- It carries the nose of a floor robot, in a cup that swivels freely about an upright stem.
- Datum: the centre of its axle, 12 mm above the floor.
- Axle: a fixed steel pin of 3 mm.
- The swivel axis lies 6.5 mm to one side of the axle.
- The cup is acetal. Its cheeks stand 20.5 mm apart at their closest, its rear wall is 12.8 mm away, its curved front wall 19.5 mm from the swivel axis, and its roof 14.2 mm above.
- The stem's head hangs to 12.8 mm above the axle, and comes within 3 mm of the axle's plane.
- At worst, coming off a sill, it bears the whole robot: 32 N.
- It rolls at 0.23 m/s and must turn on the spot without scratching wood.
- Hair and dust get in. 50,000 are needed a year.

A straight cylinder would scrub at both ends whenever the cup swivels. I make the roller a barrel: 24 mm across in the middle and 19.2 mm at its ends, so on hard floors it touches only near its crown.

It is 20 mm long, which leaves at least 0.25 mm to each cheek. PA6 wears well on a dry steel pin, and differs from the acetal cheeks that it may rub on.

The moulding is hollow from both ends, with a 2 mm web in the middle joining rim and hub, and parts at the crown. The rim still grows from 1.2 mm at its ends to 3.7 mm at the crown, where sink marks must be watched.

The bore is 3.2 mm in the middle and opens to 3.4 mm at both ends. That gives the core pins draft, and leaves dust some room.

The part in CadQuery (millimetres):

```python
"""Caster roller, drawn about its centre with the axle upright, along Z; in the robot the axle lies level."""

import cadquery as cq

CASTER_D = 24
CASTER_W = 20

half = CASTER_W / 2

result = (
    cq.Workplane("XZ")
    .moveTo(9.6, -half)
    .threePointArc((CASTER_D / 2, 0), (9.6, half))
    .lineTo(8.4, half)
    .lineTo(8.3, 1)
    .lineTo(3.2, 1)
    .lineTo(3, half)
    .lineTo(1.7, half)
    .lineTo(1.6, 0)
    .lineTo(1.7, -half)
    .lineTo(3, -half)
    .lineTo(3.2, -1)
    .lineTo(8.3, -1)
    .lineTo(8.4, -half)
    .close()
    .revolve(360, (0, 0, 0), (0, 1, 0))
)
```
